- Opens a spring clamp when a screwdriver presses it with up to 30 N, and keeps the blade off live metal.
- Origin: centre of its top face; x towards the wire; depths measured down.
- Channel: 4.1 mm square, narrowing 0.5° a side. A round wall of 1.65 mm radius, axis x −2.7, bulges into it.
- Stop: a step at depth 5.5, for x below 0. Past it a slot runs on to x 2.0.
- Ledge: underside at depth 6.55, with room beneath to x 2.55. The button enters from above and must not come out.
- Spring leg: touched at x 1.95, depth 10, sloping 14°; it must go down at least 2.1 mm and pushes the button back.
- Spring loop, fitted afterwards: radius 1.75, axis x −1.25, depth 8.5.
- Post for that loop, moulded in the housing and so there from the start: radius 1.3, axis x −1.1, depth 8.5.
- Copper wall below: notch x 0.55 to 2.55, floor at depth 12.2.
- Flame class V-0; 4,000,000 a year.

The button has to insulate, slide and snap in, which suits moulded PA6 V0. The mould parts in the button's middle plane, and a slide forms the tool slot, the dimple and the flute that clears the round wall.

The head is 3.8 mm square, with 0.15 mm of play a side at the top. It is 3.35 mm high, so it lands on the step after 2.15 mm.

A 1.25 mm thick stem runs down the wire side to a rounded tip of 0.4 mm radius, which slides on the spring. Fully pressed, the tip stays just above the notch floor.

The barb stands out 0.55 mm and overlaps the ledge by 0.46 mm. A slit 0.7 mm wide runs up into the head and gives the stem 4.85 mm to bend. With the play used up it bends 0.33 mm: 3 × 1.25 × 0.33 ÷ (2 × 4.85²) ≈ 2.6% strain, once. The bent stem also leans in by 1.5 × 0.33 ÷ 4.85 ≈ 0.10 mm per mm. With a straight inner side it would have to move 0.46 + 0.18 = 0.64 mm at 1.8 mm below the ledge, where the post leaves it 0.48 mm, and forcing it past could double the strain. So the inner side is set back 0.25 mm from depth 7.5 down, where the barb thickens the stem. Beside the post, 1.95 mm below the ledge, the stem now moves 0.46 + 0.20 = 0.66 mm and has 0.72 mm. A slope leads into the set-back, so that no edge catches on the spring's loop. The loop then blocks the way back: it leaves the stem about 0.40 mm of the 0.66 mm that would free the barb. The gate lies in a 0.5 mm deep dimple, clear of the channel.

CAD program (OpenSCAD, mm):

```openscad
// Push button, drawn where it sits in its terminal block: the centre of its top face is at x 13.4, y 0, z 35, and z points up. Its barb snaps under the ledge and is locked there by the spring's loop; its tip lies on the spring.

$fn = 96;
eps = 0.01;

TOP = 35;
DRAFT = 0.5;
TEST_X = 10.7;
TEST_WALL_R = 1.65;
POST_X = 12.3;
POST_Z = 26.5;
POST_D = 2.6;
SPRING_T = 0.3;
SPRING_R = 1.45;
ARM = 0.55;
ARM_SLOPE = 80;
PEDAL_SLOPE = 14;
SPRING_MID = SPRING_R + SPRING_T / 2;
LOOP_X = POST_X + POST_D / 2 - SPRING_R;  // the loop leans on its post, so no play eats the preload
KNEE_X = SPRING_MID * (2 * sin(ARM_SLOPE) - sin(PEDAL_SLOPE)) + ARM * cos(ARM_SLOPE);
KNEE_Z = SPRING_MID * (2 * cos(ARM_SLOPE) - cos(PEDAL_SLOPE)) - ARM * sin(ARM_SLOPE);
BUTTON_X = 13.4;
HEAD_L = 3.8;
BUTTON_W = 3.8;
HEAD_H = 3.35;
STEM = 1.25;
BARB = 0.55;
TIP_R = 0.4;
NOSE_SLOPE = 50;
SLIT = 0.7;  // lengthens the stem, which bends as the barb snaps in
SLIT_Z = 33.3;
SET_BACK = 0.25;  // of the stem's inner side, which clears the spring's post as the barb snaps in
SET_BACK_Z = 27.5;
LEDGE_Z = 28.45;
BARB_X = BUTTON_X + HEAD_L / 2 + BARB;
TIP_X = BARB_X - TIP_R;
TIP_Z = POST_Z + KNEE_Z + (LOOP_X + KNEE_X - TIP_X) * tan(PEDAL_SLOPE)
    + (TIP_R + SPRING_T / 2) / cos(PEDAL_SLOPE);  // the tip lies on the spring
GATE_SINK = 0.5;
GATE_TAPER = 10;
BUTTON_GATE = [12.6, BUTTON_W / 2 - GATE_SINK, 33.7];
BUTTON_DIMPLE_D = 0.9;

function xy(c) = [c[0], c[1]];
function unit(v) = v / norm(v);

// The points of one corner between its neighbours, with the sides moved inwards by inset.
function corner(before, c, after, inset) =
    let (
        u = unit(xy(c) - xy(before)),
        v = unit(xy(after) - xy(c)),
        m = [-u[1], u[0]],
        n = [-v[1], v[0]],
        miter = (m + n) / (1 + m * n),
        turn = atan2(cross(u, v), u * v),
        r = len(c) == 3 ? sign(turn) * c[2] : 0,  // negative in an inner corner
        start = atan2(m[1], m[0]),
        steps = ceil($fn * abs(turn) / 360)
    )
    r == 0
        ? [xy(c) + inset * miter]
        : [for (i = [0 : steps])
            let (a = start + turn * i / steps)
            xy(c) + r * miter + (inset - r) * [cos(a), sin(a)]];

// An outline through the counterclockwise corners, rounded where they have a radius.
function outline(corners, inset = 0) =
    let (n = len(corners))
    [for (i = [0 : n - 1])
        each corner(corners[(i + n - 1) % n], corners[i], corners[(i + 1) % n], inset)];

// The outline in the XZ plane, sunk by depth to both sides, narrowing by the draft.
module drafted(corners, depth) {
    middle = outline(corners);
    end = outline(corners, depth * tan(DRAFT));
    n = len(middle);
    polyhedron(
        points = [
            for (p = end) [p[0], -depth, p[1]],
            for (p = middle) [p[0], 0, p[1]],
            for (p = end) [p[0], depth, p[1]]
        ],
        faces = [
            [for (i = [n - 1 : -1 : 0]) i],
            for (k = [0, n], i = [0 : n - 1])
                [k + i, k + (i + 1) % n, k + n + (i + 1) % n],
            for (k = [0, n], i = [0 : n - 1])
                [k + i, k + n + (i + 1) % n, k + n + i],
            [for (i = [0 : n - 1]) 2 * n + i]
        ],
        convexity = 6
    );
}

// A flat floor round the gate, widening out to the face.
module gate_dimple(gate, diameter) {
    h = GATE_SINK + eps;
    translate(gate)
        rotate([-90, 0, 0])
            cylinder(h = h, r1 = diameter / 2, r2 = diameter / 2 + h * tan(GATE_TAPER));
}

// The tool's slot and dimple, and the flute that clears the test hole's wall.
module button_hollows() {
    translate([BUTTON_X, 0, TOP])
        rotate([90, 0, 0])
            linear_extrude(BUTTON_W + 2 * eps, center = true)
                polygon([
                    [-0.8, 0.5],
                    [-0.8 + 1 / tan(60), -0.5],
                    [0.8 - 1 / tan(60), -0.5],
                    [0.8, 0.5]
                ]);
    translate([BUTTON_X, 0, TOP - 0.35])
        cylinder(h = 0.35 + eps, r1 = 0.5, r2 = 0.85 + eps);
    translate([TEST_X, 0, TOP - HEAD_H - 1])
        cylinder(h = HEAD_H + 1 + eps, r1 = TEST_WALL_R + 0.12, r2 = TEST_WALL_R + 0.16);
}

inner = BUTTON_X - HEAD_L / 2;
outer = BUTTON_X + HEAD_L / 2;
stem = outer - STEM;
under = TOP - HEAD_H;
nose = TIP_Z - TIP_R / tan((90 - NOSE_SLOPE) / 2);
profile = [
    [inner, TOP, 0.15],
    [inner, under, 0.3],
    [stem - SLIT, under],
    [stem - SLIT, SLIT_Z, 0.3],
    [stem, SLIT_Z, 0.3],
    [stem, SET_BACK_Z + SET_BACK],
    [stem + SET_BACK, SET_BACK_Z],
    [stem + SET_BACK, nose + (BARB_X - stem - SET_BACK) * tan(NOSE_SLOPE), 0.8],
    [BARB_X, nose, TIP_R],
    [BARB_X, LEDGE_Z],
    [outer, LEDGE_Z],
    [outer, TOP, 0.15]
];

difference() {
    drafted(profile, BUTTON_W / 2);
    button_hollows();
    gate_dimple(BUTTON_GATE, BUTTON_DIMPLE_D);
}
```
